The white nose lamp of a small quadcopter sits on a circuit board and shines straight down, but the light must leave forward, lower in the nose. This part carries it there.

Positions in mm, from the craft's middle on the floor, x rearward, z up; all on y = 0:

- Lamp at x = −21.7, under a board whose underside is at z = 17.0; the lamp is at most 0.8 tall.
- Exit: a 2.0 round bore along x at z = 5.6, in a wall from x = −23.45 to −24.55, widening beyond it. The part is fitted from behind.
- Two ribs on that wall, faces at y = ±1.15, between z = 8 and 11.
- The way up through the hull is 2.5 wide and starts at x = −22.95. A connector's front face is at x = −20.4.

It carries no load but must stay put in 1 m falls. Indoor use. Yearly need: 200,000.

Light has to go down about 10 mm, turn a right angle and leave through a 2 mm hole. I use a solid bar of clear acrylic, 2.2 mm square, which passes the 2.5 mm opening and stands between the ribs with 0.05 mm on each side.

The bar's top is at z = 16.0, just under the lamp. At the bottom a face at 45 degrees turns the light forward. Acrylic reflects totally beyond about 42 degrees, so straight rays need no mirror coating; slanting ones are partly lost, which a marker light can afford.

A round spigot of 2.04 mm is pressed into the 2.0 mm bore and holds the part without glue. It is 1.3 mm long, so its end comes through the 1.1 mm wall and serves as the lens. A 0.3 mm chamfer starts it in the bore. The foot behind it is 2.8 mm high and stops against the wall.

Injection moulding in a polished mould gives the clear faces directly.

CAD program (CadQuery, mm):

```python
"""Light pipe."""

import cadquery as cq

BLOCK_WALL = 1.1
NOSE_LIGHT_X = -21.7
BLOCK_X = -24.8
PANEL_SINK = 0.25
LENS_Z = 5.6
LENS_BORE = 2.0
PIPE_W = 2.2
PIPE_TOP = 16.0
PIPE_PRESS = 0.04
BLOCK_INSIDE = BLOCK_X + PANEL_SINK + BLOCK_WALL


def make_light_pipe():
    """An upright bar under the nose light, a mirror face at 45 degrees, and a spigot whose end is the lens."""
    half = PIPE_W / 2
    side = [(NOSE_LIGHT_X + half, PIPE_TOP), (NOSE_LIGHT_X - half, PIPE_TOP), (NOSE_LIGHT_X - half, LENS_Z + half + 0.3), (BLOCK_INSIDE, LENS_Z + half + 0.3),
            (BLOCK_INSIDE, LENS_Z - half - 0.3), (NOSE_LIGHT_X - half - 0.3, LENS_Z - half - 0.3), (NOSE_LIGHT_X + half, LENS_Z + half)]
    spigot = (
        cq.Workplane("YZ", origin=(BLOCK_INSIDE, 0, LENS_Z))
        .circle((LENS_BORE + PIPE_PRESS) / 2)
        .extrude(-(BLOCK_WALL + 0.2))
        .faces("<X")
        .edges()
        .chamfer(0.3)
    )
    bar = cq.Workplane("XZ").polyline(side).close().extrude(half, both=True)
    return bar.union(spigot)


result = make_light_pipe()
```
